A floor-sweeping robot has a side member along each flank, 40 a year in all, which ties the rear corner post to the nose and carries the covers. Measured forward from that post's front face, a castor post meets it from below at 61.5 mm and cover hangers at 181.5, 466.5 and 719.5, a lifting post stands on it at 291.5, 25 mm square cross members join its inner side at 496.5 and 686.5, and the front cover's inner wall stands at 750; M5 screws enter from above at 11.5, 31.5, 491.5, 511.5, 577.5 and 731.5, and on the left flank only, two more from below at 281.5 and 411.5. The worst load is half the laden robot, 441 N, midway between castor post and first cross member, in dry cement dust.

The supports are 435 mm apart, so 441 N in the middle gives 441 × 435 / 4 = 48 N m. I take square steel tube, 25 × 25 × 2, which matches the cross members and leaves flat faces for welding and for the covers. A 7 mm hole in the lower wall lies close to that point and leaves a section modulus of about 990 mm³, so the stress is 48 MPa, of 235.

The tube is sawn to 741.5 mm, which leaves 8.5 mm to the front cover. It is then drilled, welded into the frame and powder coated. A 2 mm wall would hold only two and a half turns of an M5 thread, so every hole is 7 mm, for a rivet nut.

All holes lie on the tube's centreline. Both flanks can then use the same piece, and the right one simply leaves its two lower holes empty.

The model, in CadQuery:

```python
"""Rail. X runs forward from the robot's rear face, which lies 28.5 behind the corner post's front face; Z runs up from the floor, and Y = 0 is the tube's own middle plane."""

import cadquery as cq

SIDES = (-1, 1)  # right, left

RIVET_NUT_D = {3: 5, 4: 6, 5: 7, 6: 9}
DECK_Z = 250
SKIN = 1.5
HOOD_SCREW_X = (50, 530)
TUBE, TUBE_WALL, TUBE_R = 25, 2, 3
HALF = TUBE / 2
RAIL_TOP, RAIL_END = DECK_Z - SKIN, 770
RAIL_Z = RAIL_TOP - HALF
RAIL_UNDER = RAIL_TOP - TUBE
REAR_X = 16
LUG_HOLES = 20
LUG_SCREWS = [(x + s * LUG_HOLES / 2, 0) for x in HOOD_SCREW_X for s in SIDES]
DECK_SCREWS = [(606, 0), (760, 0)]
BELT_GUARD_SCREWS = [(x, 0) for x in (310, 440)]
DRILL_DEPTH = 6


def rounded_bar(size, radius):
    """A square bar with rounded corners, as long as the rail."""
    start = REAR_X + HALF
    return (
        cq.Workplane("YZ", origin=(start, 0, RAIL_Z))
        .rect(size, size)
        .extrude(RAIL_END - start)
        .edges("|X")
        .fillet(radius)
    )


rail = rounded_bar(TUBE, TUBE_R).cut(rounded_bar(TUBE - 2 * TUBE_WALL, TUBE_R - TUBE_WALL))

rail = (
    rail.copyWorkplane(cq.Workplane("XY", origin=(0, 0, RAIL_TOP)))
    .pushPoints(LUG_SCREWS + DECK_SCREWS)
    .circle(RIVET_NUT_D[5] / 2)
    .cutBlind(-DRILL_DEPTH)
)
rail = (
    rail.copyWorkplane(cq.Workplane("XY", origin=(0, 0, RAIL_UNDER)))
    .pushPoints(BELT_GUARD_SCREWS)
    .circle(RIVET_NUT_D[5] / 2)
    .cutBlind(DRILL_DEPTH)
)

result = rail
```
